A hardened pin, 1.99 mm across, carries two gears of a servo and has to stand firmly in a plate of glass-filled nylon. Your part joins the pin to the plate.

Call the plate's top face zero. The plate is 1.3 mm thick, with a moulded hole of 3.5 mm whose lead-in, 0.26 mm deep, is at the top. The pin comes from above, goes right through and stands on a metal rest at −1.3 mm, so nothing of yours may go lower.

At stall the gears push this end of the pin sideways with about 80 N. The pin must neither turn nor lift. The lowest gear has its end face at 0.35 mm and spins at up to 3,760 rpm. It must not touch the plate.

Required: 20,000 a year.

The hole's lead-in and the taper at the shank's end leave 1.3 − 0.26 − 0.3 = 0.74 mm to carry the load. Directly in the nylon, the pin would press on that length with 80 / (1.99 × 0.74) = 54 MPa. A bush of 3.53 mm lowers that to about 31 MPa, well below the 100 MPa or so at which moist glass-filled nylon breaks.

I turn it from C360 brass bar, which cuts fast and takes a knurl. Moulded holes vary in size, and the knurl keeps its grip where a smooth shank could end up loose.

The bore is reamed to 1.97 mm, a press fit of 0.02 mm on the pin, so the pin stays put. A countersink starts the pin, and a taper at the other end starts the bush in its hole.

The flange is 4.5 mm across and 0.3 mm thick. It stops the bush at the right depth, with the shank ending level with the plate's underside. It also gives the gear a brass face to run on, 0.05 mm below it.

CAD program (OpenSCAD, mm):

```openscad
// Deck bush, drawn upside down: z = 0 is the flange's outer face, 0.3 mm above the plate, and z runs down into the plate.

$fn = 96;

LEAD_IN = 0.3;
DECK_T = 1.3;
BORE_CHAMFER = 0.2;
MIDDLE_BORE_D = 2;
PIN_PLAY = 0.01;
PIN_PRESS = 0.02;
TAPER = 0.15;
MIDDLE_PIN_D = MIDDLE_BORE_D - PIN_PLAY;
BUSH_SEAT_D = 3.5;
BUSH_PRESS = 0.03;
FLANGE_W = 0.5;
FLANGE_T = 0.3;

// The turned outline (radius, z) of a flanged bush, from its leading end down to the flange.
function bush_outline(d, length, flange_d, flange_t) = [
    [d / 2 - TAPER, length],
    [d / 2, length - LEAD_IN],
    [d / 2, flange_t],
    [flange_d / 2, flange_t]
];

// Stands on its flange, where the pin enters.
module bush(bore, d, length, flange_d, flange_t) {
    rotate_extrude()
        polygon(concat(
            [[bore / 2, length]],
            bush_outline(d, length, flange_d, flange_t),
            [
                [flange_d / 2, 0],
                [bore / 2 + BORE_CHAMFER, 0],
                [bore / 2, BORE_CHAMFER]
            ]
        ));
}

// Shank, length and flange of a bush for a moulding. Its knurl is drawn smooth
module knurled_bush(bore, seat_d) {
    bush(bore, d = seat_d + BUSH_PRESS, length = FLANGE_T + DECK_T,
         flange_d = seat_d + 2 * FLANGE_W, flange_t = FLANGE_T);
}

knurled_bush(MIDDLE_PIN_D - PIN_PRESS, BUSH_SEAT_D);
```
